We need a compound gear for the third reduction in a toy-size gearbox; its job is to halve the speed from one acetal gear and pass the drive to another. Measure z from the gearbox's mounting face.

- Turns on a fixed 2 mm steel pin, 11.25 mm from the axis that both mating gears share.
- Input: 15-tooth acetal pinion, z 10.4 to 14.8, 750 rpm, 20 N mm at stall.
- Output: 30-tooth acetal wheel, tip radius 7.95, z 14.9 to 17.35.
- All teeth module 0.5, 20 degrees. The input pinion's are shifted outward by 0.35 module, the output wheel's inward by 0.35 module.
- Below it on the same pin, another gear ends at z 12.8 and turns at 3,000 rpm. A motor pinion also passes below, its top at z 12.3.
- The case's floor is above, at z 17.5.
- Greased for life. Make 8,000 a year.

Both mates are acetal, so this gear is PA6; unlike plastics wear each other less. It is moulded in one piece, parted where wheel and pinion meet.

Halving the speed takes a 30-tooth wheel. It lies at z 12.9 to 14.5, which leaves 0.1 mm over the gear below and 0.4 mm under the output wheel, whose teeth overlap it in plan. The 15-tooth pinion fills the rest up to z 17.35, so the output wheel meshes over its full 2.45 mm.

The pinion carries the larger force, 40 / 3.75 = 10.7 N at stall against 5.3 N on the wheel, and so gets the wider face. Its teeth are shifted outward by 0.35 module and the wheel's inward by the same amount. That thickens the pinion's roots. Each mate is shifted the opposite way to the teeth it meets, which leaves the 11.25 mm centre distance alone. Roots have a 0.2 mm radius. The bore is 2.1 mm, free on the pin.

The part in CadQuery (millimetres):

```python
"""Third gear."""

from math import acos, cos, hypot, pi, radians, sin, tan
import cadquery as cq

BOX_T = 18.8
BOX_WALL = 1.3
GEAR_BORE = 2.1
SEAT_Z = 5
CROWN_PLAY = 0.05
END_PLAY = 0.1
MODULE, PRESSURE, BACKLASH = 0.5, radians(20), 0.06
SMALL = {"third": 15}
LARGE = {"third": 30}
SHIFT = {15: 0.35, 30: -0.35}
ADDENDUM, DEDENDUM = 1.25, {15: 1.4, 30: 1.2}  # modules; long teeth stay in mesh when the bores' play is taken up
ROOT_FILLET = 0.4 * MODULE
ADDENDUM_MOST = 1.3  # keeps a land on the tips of the pinions
GEAR_TOP = BOX_T - BOX_WALL - 0.15  # the two upper gears end here, under the outer half's floor
CROWN_Z = (SEAT_Z + CROWN_PLAY, 12.8)  # back, end of its pinion, which holds the third gear 0.45 clear of the motor's pinion
THIRD_Z = (CROWN_Z[-1] + END_PLAY, 14.5, GEAR_TOP)  # wheel, pinion, end


def polar(r, angle):
    return r * cos(angle), r * sin(angle)


def gear_radii(teeth):
    """Root, base and tip radius."""
    pitch = MODULE * teeth / 2
    return pitch - (DEDENDUM[teeth] - SHIFT[teeth]) * MODULE, pitch * cos(PRESSURE), pitch + min(ADDENDUM + SHIFT[teeth], ADDENDUM_MOST) * MODULE


def half_tooth(teeth, r):
    """Half the angle that an involute tooth covers at the radius r."""
    at_r = acos(min(gear_radii(teeth)[1] / r, 1))
    thickness = MODULE * (pi / 2 + 2 * SHIFT[teeth] * tan(PRESSURE)) - BACKLASH
    return thickness / (MODULE * teeth) + tan(PRESSURE) - PRESSURE - tan(at_r) + at_r


def gear(teeth, z0, z1):
    """A spur gear with a tooth on +x."""
    root, base, tip = gear_radii(teeth)
    middle = (base + tip) / 2
    foot, waist, land = [half_tooth(teeth, r) for r in (base, middle, tip)]
    pitch = 2 * pi / teeth
    profile = cq.Workplane("XY", origin=(0, 0, z0)).moveTo(*polar(root, foot - pitch))
    for k in range(teeth):
        a = k * pitch
        profile = (
            profile.lineTo(*polar(root, a - foot))
            .lineTo(*polar(base, a - foot))
            .threePointArc(polar(middle, a - waist), polar(tip, a - land))
            .lineTo(*polar(tip, a + land))
            .threePointArc(polar(middle, a + waist), polar(base, a + foot))
            .lineTo(*polar(root, a + foot))
        )
    return (
        profile.close()
        .extrude(z1 - z0)
        .edges("|Z")
        .filter(lambda e: hypot(e.Center().x, e.Center().y) < root + 0.01)
        .fillet(ROOT_FILLET)
    )


def make_third_gear():
    return (
        gear(LARGE["third"], *THIRD_Z[:2])
        .union(gear(SMALL["third"], *THIRD_Z[1:]))
        .cut(cq.Workplane("XY", origin=(0, 0, THIRD_Z[0])).circle(GEAR_BORE / 2).extrude(THIRD_Z[-1] - THIRD_Z[0]))
    )


result = make_third_gear()
```
